- Shelters the plug and lead on top of a downward-looking camera, at the front of a field robot.
- Datum: the middle of the camera's flat top, 58 × 58 mm; x forward.
- M4 threads, 8 mm deep, at (0, ±18). The plug stands in the middle and is about 13 mm across with its key.
- A 5 mm lead comes up from below at (−48, 16) and loops over to the plug, up to 63 mm above the datum.
- A bracket behind the camera ends 5 mm below the datum.
- A lid closes the top. It is held by two 2.9 mm tapping screws on the centre line, which reach 9 mm below it.
- Rain, sun, dust; no load but its own weight in jolts.
- 3 a year.

Three caps a year don't justify a mould, and a deep box with bosses would take several welded pieces in sheet. I print it in PA12 powder, which needs no supports inside.

The lead arrives behind the camera, so the cap reaches further back than forward: 114 mm long, centred 15 mm behind the camera, and 90 mm wide with cut corners. At 94 mm high it leaves about 30 mm above the lead's loop.

The floor is 4 mm thick and flat underneath, clear of the bracket. An M4 × 10 screw through it enters the camera by 6 mm. Two 16 mm holes pass the plug and the lead.

The walls are 2.5 mm, since they carry only themselves. Two 12 mm bosses run the full height and join the end walls. Their 2.3 mm holes are 14 mm deep, so the lid's screws cut their own thread and don't bottom.

CAD program (CadQuery, mm):

```python
"""Camera cap. Covers the camera's plug and lead."""

import cadquery as cq

CAP, CAP_X, CAP_SCREWS, CAP_BOSSES, CAP_PORT = (114, 90, 94), -15, (-18, 18), (-49, 49), (-48, 16)
CLEAR = {3: 3.4, 4: 4.5, 5: 5.5, 6: 6.6, 8: 9, 10: 11}


def octagon(w, h, cut, height, z=0, x=0, y=0):
    """An upright block with its four corners cut off."""
    return (
        cq.Workplane("XY", origin=(x, y, z))
        .box(w, h, height, centered=(True, True, False))
        .edges("|Z")
        .chamfer(cut)
    )


length, width, high = CAP
bosses = [(CAP_X + x, 0) for x in CAP_BOSSES]

cap = octagon(length, width, 24, high, x=CAP_X)
cap = cap.cut(octagon(length - 5, width - 5, 22.5, high, 4, CAP_X))
cap = cap.union(cq.Workplane("XY").pushPoints(bosses).circle(12 / 2).extrude(high))
cap = (
    cap.copyWorkplane(cq.Workplane("XY", origin=(0, 0, high)))
    .pushPoints(bosses)
    .hole(2.3, 14)
)
cap = (
    cap.copyWorkplane(cq.Workplane("XY", origin=(0, 0, 4)))
    .pushPoints([(0, y) for y in CAP_SCREWS])
    .hole(CLEAR[4], 4)
)
cap = (
    cap.copyWorkplane(cq.Workplane("XY", origin=(0, 0, 4)))
    .pushPoints([(0, 0), CAP_PORT])
    .hole(16, 4)
)

result = cap
```
